Each driven wheel of a small toy needs an axle. Positions are distances outwards from the toy's middle plane. The other wheel's axle begins 0.1 mm beyond it.

- Plain plastic bearings with 3.1 mm holes, from 0 to 2.2 mm and from 8.5 to 12.7 mm.
- A plastic gear between them, bore 2.94 mm, from 2.4 to 8.3 mm, fitted from the inner end. It passes up to 90 mN·m.
- A plastic wheel, bore 2.74 mm, from 13.0 to a blind end at 17.5 mm. It goes on last, after the axle has been pushed through the outer bearing.
- A peg on the wheel is loaded sideways with up to 60 N at 20.7 mm.
- Neither gear nor wheel may slip, and the bearings must not be scratched in assembly.
- 250 rpm, greased, indoors. 100,000 a year.

The overhung 60 N sets the strength. At the inner end of the wheel's seat the lever is 7.4 mm, so a 2.8 mm section sees 60 x 7.4 / 2.16 = 206 MPa. That is about half the yield of cold-worked C10C, so no hardening is needed.

The shaft is 17.4 mm long, 3 mm across through gear and bearings, and steps down to 2.8 mm just at the wheel. The wheel's knurl therefore passes the 3.1 mm bearing without touching it. A second knurl holds the gear. Smooth round plastic fits would rely on friction alone to carry the 90 mN·m.

At 100,000 a year it is cut from wire, with the step and the 0.3 mm points formed in the header and the knurls rolled. That wastes almost no steel, where turning would cut every step. The inner end stops 0.1 mm short of the middle plane, 0.2 mm from the other axle. The gear's play lets each axle slide inwards by 0.2 mm, so the two ends can touch. They then rub lightly in grease, as nothing but a stray push on the wheels presses them together.

The model, in CadQuery:

```python
"""Wheel shaft. z runs outwards from its inner end, which lies 0.1 mm out from the toy's middle plane.
The knurls under the gear and the wheel are not drawn."""

import cadquery as cq

LEAD_IN = 0.3
SHAFT_LENGTH = 17.4
AXLE_D = 3
WHEEL_SEAT_D = 2.8
WHEEL_Y = 13
SHAFT_AT, STEP_LENGTH = 0.1, 0.5
SHAFT_STEP = WHEEL_Y - SHAFT_AT - STEP_LENGTH / 2
SHAFT_PROFILE = ((0, 0), (AXLE_D / 2 - LEAD_IN, 0), (AXLE_D / 2, LEAD_IN), (AXLE_D / 2, SHAFT_STEP), (WHEEL_SEAT_D / 2, SHAFT_STEP + STEP_LENGTH),
                 (WHEEL_SEAT_D / 2, SHAFT_LENGTH - LEAD_IN), (WHEEL_SEAT_D / 2 - LEAD_IN, SHAFT_LENGTH), (0, SHAFT_LENGTH))

result = cq.Workplane("XZ").polyline(SHAFT_PROFILE).close().revolve(360, (0, 0, 0), (0, 1, 0))
```
